Our pipetting robot picks up its own tools. Two identical posts on each tool must guide it into place under the robot's ram and fix its position there. Heights are from the tool's top face.

- The ram's foot is 8 mm thick and lands on that face. One post enters a reamed 5.00 mm hole, the other a slot 5.05 mm wide.
- A parked tool may stand 1.5 mm off along the line of the posts and 1.3 mm off across it; both limits at once are rare.
- Other features on the tool rise to 16 mm. The tool must be centred before the foot reaches them.
- Free height over the post: 33 mm.
- The post also clamps the tool's 4 mm top plate to the case. The plate has a 4.5 mm hole with a counterbore 7.5 mm wide and 2 mm deep. Below it the case is tapped M4, 7 mm deep.

The tool weighs about 0.5 kg. Surfaces are wiped with ethanol. 2,400 posts a year.

Everything about this post is round except a way to grip it, so it is turned from bar. Stainless 303 cuts freely and stands the ethanol.

The shank is 4.95 mm, 0.05 mm under the reamed hole. It rises to 16 mm, and a 4 mm cone above it ends in a point 0.6 mm across. A tool at both limits at once stands √(1.5² + 1.3²) = 2.0 mm off. That is rare but can happen, and a point 1.6 mm across, which finds the hole only from (5.0 − 1.6) / 2 = 1.7 mm off, would miss by 0.3 mm and not pick the tool up. The 0.6 mm point finds it from (5.0 − 0.6) / 2 = 2.2 mm off. With the foot at 16 mm, the full shank meets the hole and centres the tool.

A collar 7.4 mm wide and 1.5 mm thick sits in the counterbore, 0.5 mm below the top face, so the foot lands on the plate and not on the post. The M4 thread below it engages the case for 6 mm, 1.5 diameters, with a relief under the collar.

A 2 mm cross hole at 13 mm takes a bar for tightening. With the tool seated it lies above the foot, outside the fit.

The part in build123d (millimetres):

```python
"""Tool post."""

from build123d import *

RIGHT = (1, 0, 0)
UNDER = (Align.CENTER, Align.CENTER, Align.MAX)
CUT = Mode.SUBTRACT
TOOL_POST_D = 5
TOOL_POST_H = 20
COLLAR_D = 7.5
COLLAR_SEAT = -2


def sites(way, points):
    return [Location(Plane(p, z_dir=way)) for p in points]


def bore(places, d, depth):
    with Locations(*places):
        Cylinder(d / 2, depth, align=UNDER, mode=CUT)


def turned(*points):
    """A solid of revolution about z from its outline (radius, z)."""
    with BuildPart() as solid:
        with BuildSketch(Plane.XZ):
            Polygon(*points, align=None)
        revolve(axis=Axis.Z)
    return solid.part


POST_R = TOOL_POST_D / 2 - 0.025
COLLAR_R, COLLAR_TOP = COLLAR_D / 2 - 0.05, COLLAR_SEAT + 1.5
POST_PROFILE = [(1.5, -10), (2, -9.5), (2, COLLAR_SEAT - 1.5), (1.5, COLLAR_SEAT - 1.5), (1.5, COLLAR_SEAT), (COLLAR_R, COLLAR_SEAT), (COLLAR_R, COLLAR_TOP),
                (POST_R, COLLAR_TOP), (POST_R, TOOL_POST_H - 4), (0.3, TOOL_POST_H)]  # the point finds a hole that stands 2.2 off

with BuildPart() as post:
    add(turned((0, -10), *POST_PROFILE, (0, TOOL_POST_H)))
    bore(sites(RIGHT, [(TOOL_POST_D / 2, 0, TOOL_POST_H - 7)]), 2, TOOL_POST_D)  # for the bar that tightens it

result = post.part
```
